- Joins a drive wheel to a gear motor's shaft on a small indoor cart; it must come off with hand tools.
- All distances run outward from the motor's face.
- Shaft: 12 mm, from a 15 mm shoulder at 5 mm to its end at 25 mm. A flat on the outer 18 mm leaves 11 mm.
- Four screw heads, 7 mm across, stand round the shaft on a 35 mm circle and reach 8 mm.
- Wheel: 20 mm bore in a 4 mm web whose inner face belongs at 20 mm; four M4 clearance holes on a 30 mm circle. The rim is 68 mm inside and starts at 7 mm.
- Loads: 3 N m peak torque, and 325 N across the shaft at 19 mm.
- 600 a year.

Wheel and shaft must run true to each other, so bore and wheel pilot are turned in one chucking, from 6061-T6. The bore is 12 mm H7. The pilot is 19.96 mm across and 3.5 mm long, just short of the wheel's web.

The hub stops on the shaft's shoulder, which sets the wheel's place without measuring. Its 24 mm nose passes between the motor's screw heads with 2 mm to spare all round. The 40 mm flange starts at 10 mm, 2 mm clear of the heads.

A peak of 3 N m is 500 N at the shaft's surface. Two M5 set screws at 90° hold it, one of them on the flat, so the hub can't slip round. The 10 mm thick flange gives them a long thread, and takes the wheel's four M4 threads between them at 45°.

The model, in OpenSCAD:

```openscad
// Hub. It stops on the shaft's shoulder; its pilot centres the wheel.

$fn = 96;

SHAFT_D = 12;
SHOULDER_Z = 5;
FIT = 0.04;  // play of a pilot
LEAD = 0.5;  // lead-in chamfer
HUB_NOSE = 24;
FLANGE_D = 40;
FLANGE_Z = 10;
WEB_Z = 20;
HUB_END = 23.5;
HUB_PCD = 30;
SET_D = 5;
SET_Z = (FLANGE_Z + WEB_Z) / 2;
WHEEL_BORE = 20;
eps = 0.01;

module ring(pcd, start = 45) {
    for (k = [0:3])
        rotate([0, 0, start + 90 * k])
            translate([pcd / 2, 0, 0])
                children();
}

module body() {
    bore = SHAFT_D / 2;
    nose = HUB_NOSE / 2;
    flange = FLANGE_D / 2;
    pilot = (WHEEL_BORE - FIT) / 2;

    rotate_extrude()
        polygon([
            [bore + LEAD, SHOULDER_Z],
            [nose - LEAD, SHOULDER_Z],
            [nose, SHOULDER_Z + LEAD],
            [nose, FLANGE_Z],
            [flange, FLANGE_Z],
            [flange, WEB_Z],
            [pilot, WEB_Z],
            [pilot, HUB_END - LEAD],
            [pilot - LEAD, HUB_END],
            [bore + LEAD, HUB_END],
            [bore, HUB_END - LEAD],
            [bore, SHOULDER_Z + LEAD]
        ]);
}

difference() {
    body();

    // M4
    ring(HUB_PCD)
        translate([0, 0, FLANGE_Z - eps])
            cylinder(r = 2, h = WEB_Z - FLANGE_Z + 2 * eps);

    // M5 set screws, one on the shaft's flat
    for (a = [0, 90])
        translate([0, 0, SET_Z])
            rotate([0, 90, a])
                cylinder(d = SET_D, h = FLANGE_D);
}
```
